A micro servo has to turn a plastic cheek 2 mm thick, without any looseness between them. Design the coupling. It is used four times in each robot arm kit, so 16,000 a year.

Heights are from the cheek's inner face. The servo's output has a 21-tooth spline, 4.8 mm across, from 5.2 mm to 2.6 mm below that face. Its fixed boss, nearly 12 mm wide, begins at 5.2 mm. The shaft accepts a 2x6 screw with a 3.8 mm head, fitted before the cheek, whose centre opening is 4.8 mm at its smallest.

On a 15 mm circle the cheek offers a 3.3 mm round hole and, opposite, a radial slot 3.3 × 3.7 mm. A 2x6 screw with a 5.2 mm flange under its head goes through each and reaches 4 mm below the face. Stall torque is 0.25 N m, reversing constantly in class use.

Only 5.2 mm separates the cheek from the servo's boss, so depth is shared out carefully. The hub takes 4.9 mm: a 1.2 mm recess for the screw head, a 1.4 mm floor and a 2.3 mm splined socket. That leaves 0.3 mm of running gap.

Moulded PA6 suits reversing load on small teeth, which see about 11 MPa at stall. The socket is a 0.04 mm press on the spline to remove play.

Toward the cheek, two moulded dowels of 3.34 mm fill the round hole and grip the slot's flanks. Each carries 0.25 / 0.015 = 17 N. They are hollow, so the cheek screws pass down their middles and draw them in.

The plate is 21 mm across and 2 mm thick. Lobes behind it extend to 4.5 mm, enclosing the screw tips while staying 0.7 mm off the boss. A two-plate mould does it all.

The part in CadQuery (millimetres):

```python
"""Drive disc."""

import math
import cadquery as cq

WALL = 2
DRAFT = 0.5
LEAD_IN = 0.3
INSIDE_R = 0.5
M2_PILOT = 1.6
MICRO_BOSS = 7.3
MICRO_TOP = 9.9
MICRO_SPLINE_D, MICRO_TEETH = 4.8, 21
TOOTH_DEPTH = 0.25
PIVOT_PCD = 15
DISC_D, DISC_HUB_D, DISC_TOP = 21, 7.6, 12.5
DISC_RECESS_D, DISC_RECESS = 4.8, 1.2
HUB_GAP, SPLINE_PRESS = 0.3, 0.04
DOWEL_D, DOWEL_HEIGHT, DOWEL_PRESS = 3.3, 1.7, 0.04  # hollow dowels under the screws' flanges
DRIVE_LOBE = 4.2
LOBE_HEIGHT = 4.5


def level(z):
    return cq.Workplane("XY", origin=(0, 0, z))


def around(radius, count, start=0):
    turns = [math.radians(start + 360 * k / count) for k in range(count)]
    return [(radius * math.cos(t), radius * math.sin(t)) for t in turns]


def spline_points(d, teeth):
    tips, roots = around(d / 2, teeth), around(d / 2 - TOOTH_DEPTH, teeth, 180 / teeth)
    return [p for pair in zip(tips, roots) for p in pair]


def peg(d, height, draft=DRAFT):
    """A drafted round boss or core pin, d across at its root."""
    tip = d / 2 - abs(height) * math.tan(math.radians(draft))
    cone = cq.Solid.makeCone(d / 2, tip, abs(height), dir=cq.Vector(0, 0, height))
    return cq.Workplane(obj=cone)


def blend(body, z, d, radius=INSIDE_R):
    """Rounds the roots of the bosses, d across, that stand at the height z."""
    reach = d / 2 + 0.1
    ring = cq.selectors.BoxSelector((-reach, -reach, z - 0.1), (reach, reach, z + 0.1), boundingbox=True)
    return body.edges(ring).fillet(radius)


def spline_hub(hub_d, height, socket_z, spline_d, teeth, recess_d, recess, hole_d):
    """Hub below the disc's plate: a socket that is a light press on the servo's spline (21T x 4.8), floor, and a recess for the centre screw."""
    hub = peg(hub_d, -height, 1)
    socket = level(socket_z).polyline(spline_points(spline_d - SPLINE_PRESS, teeth)).close().extrude(-height)
    lead_in = cq.Workplane(
        obj=cq.Solid.makeCone(
            spline_d / 2 + 0.1, spline_d / 2 - TOOTH_DEPTH - 0.1, TOOTH_DEPTH + 0.2, pnt=cq.Vector(0, 0, -height)
        )
    )
    hole = level(0).circle(hole_d / 2).extrude(-height)
    hollow = socket.union(lead_in).union(hole).union(peg(recess_d, -recess, 1))
    return hub, hollow


def screw_lobes(width):
    height = LOBE_HEIGHT - WALL
    tip = width - 2 * height * math.tan(math.radians(1))
    lobe = (
        level(-WALL)
        .slot2D(PIVOT_PCD + width, width)
        .workplane(offset=-height)
        .slot2D(PIVOT_PCD + tip, tip)
        .loft(ruled=True)
    )
    return lobe.union(lobe.rotate((0, 0, 0), (0, 0, 1), 90))


def hub_dowels():
    """Two hollow dowels, which their screws draw into the cheek as a light press: they centre it, clock it and carry the torque in shear without play"""
    dowel = peg(DOWEL_D + DOWEL_PRESS, DOWEL_HEIGHT).faces(">Z").edges().chamfer(LEAD_IN)
    dowel = dowel.translate((PIVOT_PCD / 2, 0, 0))
    return dowel.union(dowel.rotate((0, 0, 0), (0, 0, 1), 180))


hub, hollow = spline_hub(DISC_HUB_D, DISC_TOP - MICRO_BOSS - HUB_GAP, MICRO_TOP - DISC_TOP, MICRO_SPLINE_D, MICRO_TEETH, DISC_RECESS_D, DISC_RECESS, 2.2)
lobes, dowels = screw_lobes(DRIVE_LOBE), hub_dowels()
pilots = level(0).pushPoints(around(PIVOT_PCD / 2, 4)).circle(M2_PILOT / 2).extrude(LOBE_HEIGHT, both=True)

disc = peg(DISC_D, -WALL, 1).faces(">Z").edges().chamfer(LEAD_IN)
disc = blend(disc.union(hub), -WALL, DISC_HUB_D)
disc = disc.union(lobes).union(dowels).cut(hollow).cut(pilots)

result = disc
```
